This is the floor of an arcade machine's cabinet, which stands on castors indoors. 500 are needed a year. Datum: middle of the front face, underside of the floor.

- It lies between side panels with inner faces at x = ±389 and front and rear panels with inner faces at y = 1 and 739. All but the rear one stay on it for good. The side panels turn in 14 mm lips at front and rear.
- Four castors at x = ±270, y = 65 and 675, each with M6 bolts on 44 × 40 mm, put in from below. Worst load 640 N at one castor; two ribs on the floor above them cover the bolts' ends and take the bending.
- The rear panel is screwed on with 4.2 mm tapping screws at x = ±130, 15 mm up.
- A loudspeaker at (110, 330) sounds downward; its 4.2 mm tapping screws stand on a 62 mm square.
- M4 earth studs at (345, 690) and (368, 660); a cable with a 16 mm grommet at (340, 30).
- A chute's floor lies 26 mm above the datum.

The pan is laser cut from 1.5 mm DC01 and folded on the press brake, which needs no tool of its own. It is powder coated with the welded base.

Four flanges, 25 mm high, give the panels something to be welded to and stay 1 mm under the chute. The rear flange also takes the two panel screws in 3.2 mm pilot holes. The front and rear flanges end at x = ±375, 1 mm short of the side panels' lips.

The castor bolts come from below and the ribs cover their upper ends, so sixteen 8.7 mm holes take clinch nuts. The loudspeaker gets 19 holes of 8 mm in two rings round a centre hole: sound passes, and the sheet between them stays whole. The earth studs are pressed into 4 mm holes.

The part in build123d (millimetres):

```python
"""Floor pan. Heights are measured from the ground; the brief's datum, the floor's underside, lies at z = 75."""

import math
from build123d import *

skin = 1
stout = 1.5
clinch_hole = {3: 4.2, 4: 5.4, 5: 6.4, 6: 8.7}
pilot = 3.2
grommet_hole = 16
width = 780
depth = 740
half = width / 2
ground = 75
side_lip = 14
pan_h = 25
floor_top = ground + stout
caster_at = [(x, y) for y in (65, depth - 65) for x in (-270, 270)]
caster_holes = [(x, y) for x in (-22, 22) for y in (-20, 20)]
caster_bolts = [(x + u, y + v) for x, y in caster_at for u, v in caster_holes]
speaker_at, speaker_pitch = (110, 330), 62
earth_at, bond_at = (345, 690), (368, 660)          # studs for the mains earth, and for the doors' earth leads
speaker_screws = [(speaker_at[0] + u * speaker_pitch / 2, speaker_at[1] + v * speaker_pitch / 2) for u in (-1, 1) for v in (-1, 1)]
sill_wire = (340, 30)
rear_screws = [*((x, z) for x in (-383, 383) for z in (130, 440, 750)), (-130, 90), (130, 90)]
AXES = {"x": Vector(1, 0, 0), "y": Vector(0, 1, 0), "z": Vector(0, 0, 1)}


def across(axis, at):
    """The sketch plane across an axis: (y, z) across x, (x, z) across y, (x, y) across z."""
    return {"x": Plane.YZ.offset(at), "y": Plane.XZ.offset(-at), "z": Plane.XY.offset(at)}[axis]


def polar(r, angle, about=(0, 0)):
    return about[0] + r * math.cos(math.radians(angle)), about[1] + r * math.sin(math.radians(angle))


def bosses(axis, start, end, d, points=((0, 0),), mode=Mode.ADD):
    with BuildSketch(across(axis, start)) as circles:
        with Locations(*points):
            Circle(d / 2)
    extrude(circles.sketch, amount=end - start, dir=AXES[axis], mode=mode)


def holes(axis, start, end, d, points=((0, 0),)):
    bosses(axis, start, end, d, points, Mode.SUBTRACT)


def fold(axis, start, end, points, t, radii=None):
    """Sheet that runs along an axis. Its section lies to the left of the points; bends have an inside radius of t, or of radii."""
    path = [Vector(*p) for p in points]
    ways = [(b - a).normalized() for a, b in zip(path, path[1:])]
    left = [Vector(-w.Y, w.X) for w in ways]
    other = [p + (a + b) * (t / (1 + a.dot(b))) for p, a, b in zip(path, left[:1] + left, left + left[-1:])]
    with BuildSketch(across(axis, start)) as section:
        Polygon(*other[::-1], *path, align=None)
        for k, r in enumerate(radii or [t] * (len(path) - 2), 1):
            outer, inner = (path[k], other[k]) if ways[k - 1].cross(ways[k]).Z > 0 else (other[k], path[k])
            fillet(section.vertices().sort_by_distance(inner)[0], r)
            fillet(section.vertices().sort_by_distance(outer)[0], r + t)
    extrude(section.sketch, amount=end - start, dir=AXES[axis])


edge, top = half - skin, ground + pan_h
with BuildPart() as pan:
    fold("x", side_lip + 1 - half, half - side_lip - 1, [(skin, top), (skin, ground), (depth - skin, ground), (depth - skin, top)], stout)
    fold("y", skin + 2 * stout, depth - skin - 2 * stout, [(-edge, top), (-edge, ground), (edge, ground), (edge, top)], stout)
    holes("z", ground, floor_top, clinch_hole[6], caster_bolts)
    holes("z", ground, floor_top, pilot, speaker_screws)
    holes("z", ground, floor_top, 4, [earth_at, bond_at])
    holes("z", ground, floor_top, 8, [speaker_at, *(polar(r, a, speaker_at) for r, step in ((13, 60), (26, 30)) for a in range(0, 360, step))])
    holes("z", ground, floor_top, grommet_hole, [sill_wire])
    holes("y", depth - 3, depth, pilot, rear_screws[-2:])

result = pan.part
```
